In a robot's wrist two small servo motors each drive a belt. This plate carries one motor in its bay and lets it slide 2 mm lengthwise to tension the belt. Two per robot, so 1,200 a year.

Datum is the motor's axis, and the plane of two machined pads on which the plate lies. The pads start 31.5 mm above and below the axis and are 38 mm wide. Each has two M4 threads, 12 mm to either side and 37 mm from the axis. The bay is 88 mm high.

The motor comes from beneath, with its face in the pads' plane: flange 60 mm square and 6.5 mm thick, pilot 50 mm across and 3 mm high, four M4 × 12 screws on a 70 mm circle. Their heads can't be reached once it is in the bay. The pulley starts 7 mm above the datum plane. Peak torque is 1.3 N m, belt pull about 200 N.

Since the motor's screws are out of reach in the bay, the motor is screwed to the plate on the bench, and the two go in as one. So the plate has the threads for the motor, and the slots for the pads.

Its middle is 62 mm square and covers the motor's flange. A tongue 38 mm wide and 86 mm high reaches over the pads and leaves 1 mm to the bay at each end. Four slots, 4.5 mm wide with 2 mm of travel, lie over the pads' threads, so the belt is tensioned with four screws that are reached from outside.

The thickness is 4.76 mm. The motor's screws reach 5.5 mm past its flange, so they fill the M4 threads and still end 1.5 mm below the pulley. The 50.4 mm hole clears the pilot by 0.2 mm all round. It needn't centre it, as the motor's place is set by tensioning the belt.

A flat S235 blank from the laser needs only drilling and tapping. It is tumbled and zinc-plated.

CAD program (build123d, mm):

```python
"""Motor plate."""

import math
from typing import NamedTuple
from build123d import *

class Servo(NamedTuple):
    """Short robot servo with brake and encoder, on the usual 60, 80 or 100 square flange. Flange, stack and brake end so far behind the mounting face."""
    side: float
    corners: float
    bolt_circle: float
    pilot: float
    flange: float
    stack: float
    brake: float
    shaft_d: float
    shaft_l: float
    watts: int
    grams: int


WRIST_SERVO = Servo(60, 80, 70, 50, 6.5, 50, 72, 8, 19, 200, 1050)
TAPPED_T = 4.76


def ring(d, count, start=0, centre=(0, 0)):
    """Spots evenly spaced on a circle."""
    turns = [math.radians(start + 360 * k / count) for k in range(count)]
    return [(centre[0] + d / 2 * math.cos(t), centre[1] + d / 2 * math.sin(t)) for t in turns]


def grid(us, vs, centre=(0, 0)):
    return [(centre[0] + u, centre[1] + v) for u in us for v in vs]


class Studs(NamedTuple):
    """Posts, plugs and eyes that are screwed into a face, which looks the given way along an axis."""
    link: str
    d: int
    length: int
    axis: str
    joint: float
    way: int
    spots: list

    @property
    def thread(self):
        return self.length + 2 * PITCH[self.d]


PITCH = {3: 0.5, 4: 0.7, 5: 0.8, 6: 1, 8: 1.25, 10: 1.5, 12: 1.75, 14: 1.5, 16: 2}
TAP_DRILL = {3: 2.5, 4: 3.3, 5: 4.2, 6: 5, 8: 6.8, 10: 8.5, 12: 10.2, 14: 12.5, 16: 14}
CLEARANCE = {3: 3.4, 4: 4.5, 5: 5.5, 6: 6.6, 8: 9, 10: 11, 16: 18}
PLATE_TABS = grid((-12, 12), (-37, 37))
UNIT = {"x": Vector(1, 0, 0), "y": Vector(0, 1, 0), "z": Vector(0, 0, 1)}
CUT = Mode.SUBTRACT


def plane(axis, at=0):
    """The sketch plane across an axis. Its coordinates are (y, z), (x, z) or (x, y)."""
    return {"x": Plane.YZ.offset(at), "y": Plane.XZ.offset(-at), "z": Plane.XY.offset(at)}[axis]


def point(axis, at, spot=(0, 0)):
    return plane(axis, at).from_local_coords(spot)


def facing(axis, at, way, spot=(0, 0)):
    """The place of a part that stands on a face and points along an axis."""
    return Plane(point(axis, at, spot), plane(axis).x_dir, UNIT[axis] * way).location


def joined(bends):
    """A face through (point,) corners and (start, middle, end) arcs, with lines between."""
    edges = [Edge.make_three_point_arc(*b) for b in bends if len(b) == 3]
    edges += [Edge.make_line(a[-1], b[0]) for a, b in zip(bends, bends[1:] + bends[:1]) if (a[-1] - b[0]).length > 1e-6]
    face = Face(Wire(edges))
    return face if face.normal_at().Z > 0 else -face


def outline(corners):
    """A polygon of (u, v) corners; a third number rounds that corner."""
    bends = []
    for before, here, after in zip(corners[-1:] + corners[:-1], corners, corners[1:] + corners[:1]):
        p, r = Vector(*here[:2]), sum(here[2:])
        a, b = (Vector(*before[:2]) - p).normalized(), (Vector(*after[:2]) - p).normalized()
        half = math.radians(a.get_angle(b)) / 2
        bends.append((p + a * (r / math.tan(half)), p + (a + b).normalized() * (r / math.sin(half) - r), p + b * (r / math.tan(half))) if r else (p,))
    return joined(bends)


def turned(profile, axis="z", centre=(0, 0)):
    """A profile of (radius, place along the axis) revolved."""
    return facing(axis, 0, 1, centre) * Solid.revolve(Plane.XZ * outline(profile), 360, Axis.Z)


def cut_all(tool, places, within):
    add([(within.inverse() * place) * tool for place in places], mode=CUT)


def tap(*patterns, within=Location()):
    """Tapped holes, drilled two pitches deeper than their threads. within: where the piece sits on its link."""
    for s in patterns:
        core, deep = TAP_DRILL[s.d] / 2, s.thread + 2 * PITCH[s.d]
        hole = turned([(0, -deep - 0.6 * core), (core, -deep), (core, -s.thread), (s.d / 2, -s.thread), (s.d / 2, 0), (0, 0)])
        cut_all(hole, [facing(s.axis, s.joint, s.way, spot) for spot in s.spots], within)


BELT_SLACK = 2  # slots let each motor slide so far to tension its belt
MOTOR_SCREW_X = WRIST_SERVO.bolt_circle / math.sqrt(8)
NUT_BAR_THREADS = Studs("elbow", 4, 5, "z", 0, -1, grid((0,), (-MOTOR_SCREW_X, MOTOR_SCREW_X)))
MOTOR_PLATE_THREADS = NUT_BAR_THREADS._replace(spots=ring(WRIST_SERVO.bolt_circle, 4, 45))


def motor_plate_blank():
    with BuildSketch() as blank:
        RectangleRounded(62, 62, 5)
        RectangleRounded(38, 86, 4)
        Circle(WRIST_SERVO.pilot / 2 + 0.2, mode=CUT)
        with Locations(*PLATE_TABS):
            SlotCenterToCenter(BELT_SLACK, CLEARANCE[4], mode=CUT)
    return blank.face()


with BuildPart() as plate:
    extrude(motor_plate_blank(), TAPPED_T)
    tap(MOTOR_PLATE_THREADS)

result = plate.part
```
